- Sits under the head of an M20 socket screw, class 12.9, that clamps a robot's cast turret to its turntable.
- Eight per robot, so 3,200 a year.
- Datum: the turret's floor, on the screw's axis.
- The seat is what a drill point leaves in the iron: 35 mm across, straight for 2 mm, then a 118° cone down to the 22 mm screw hole.
- Screw head: 30 mm across, flat underneath.
- Clamping force: about 180 kN.
- The floor round the seat is rough casting, and the head must stand clear of it.

A flat head on a drilled cone would touch only along an edge. This ring turns the cone into a flat seat. Its underside has the same 118° as the drill point and beds from 24 to 34 mm diameter, which is 456 mm² seen from above: 180,000 / 456 = 395 MPa on the iron.

The 34 mm outside leaves 0.5 mm all round in the drilled seat, so the cone does the centring. The bore is 22 mm, like the hole below. The top stands 7 mm above the floor and lifts the head clear of the rough skin.

It is turned complete from quenched and tempered 42CrMo4 bar and blackened. The tightest place is under the head. The head's edge is broken, so it may bear only out to 28.87 mm: about 239 mm² remain outside the bore's chamfer, or 750 MPa. Plain C45 takes about 700, so it would yield there and the screw would lose clamping force. The quenched and tempered 42CrMo4 takes about 850. I would check the clamping force again after the first hours.

The model, in CadQuery:

```python
"""Cone washer, of 42CrMo4 quenched and tempered: plain C45 would yield under the screw's head."""

import math
import cadquery as cq

CLEAR = {3: 3.4, 4: 4.5, 5: 5.5, 6: 6.6, 8: 9, 10: 11, 12: 13.5, 16: 17.5, 20: 22}
JIG_DRILL_POINT = 118

TURRET_CONES_D, TURRET_CONES_DEPTH, CONE_WASHER_TOP = 35, 2, 7


def cone_washer_rims():
    """Outside and bore, from the turret's floor."""
    bore, edge = CLEAR[20] / 2, TURRET_CONES_D / 2 - 0.5
    cone = [
        (r, round((r - TURRET_CONES_D / 2) / math.tan(math.radians(JIG_DRILL_POINT / 2)) - TURRET_CONES_DEPTH, 3))
        for r in (bore + 1, edge)
    ]
    bottom = cone[0][1]
    outer = [*cone, (edge, CONE_WASHER_TOP - 0.5), (edge - 0.5, CONE_WASHER_TOP)]
    inner = [
        (bore + 0.5, bottom),
        (bore, bottom + 0.5),
        (bore, CONE_WASHER_TOP - 0.5),
        (bore + 0.5, CONE_WASHER_TOP),
    ]
    return outer, inner


def make_cone_washer():
    outer, inner = cone_washer_rims()
    return cq.Workplane("XZ").polyline(outer + inner[::-1]).close().revolve(360, (0, 0), (0, 1))


result = make_cone_washer()
```
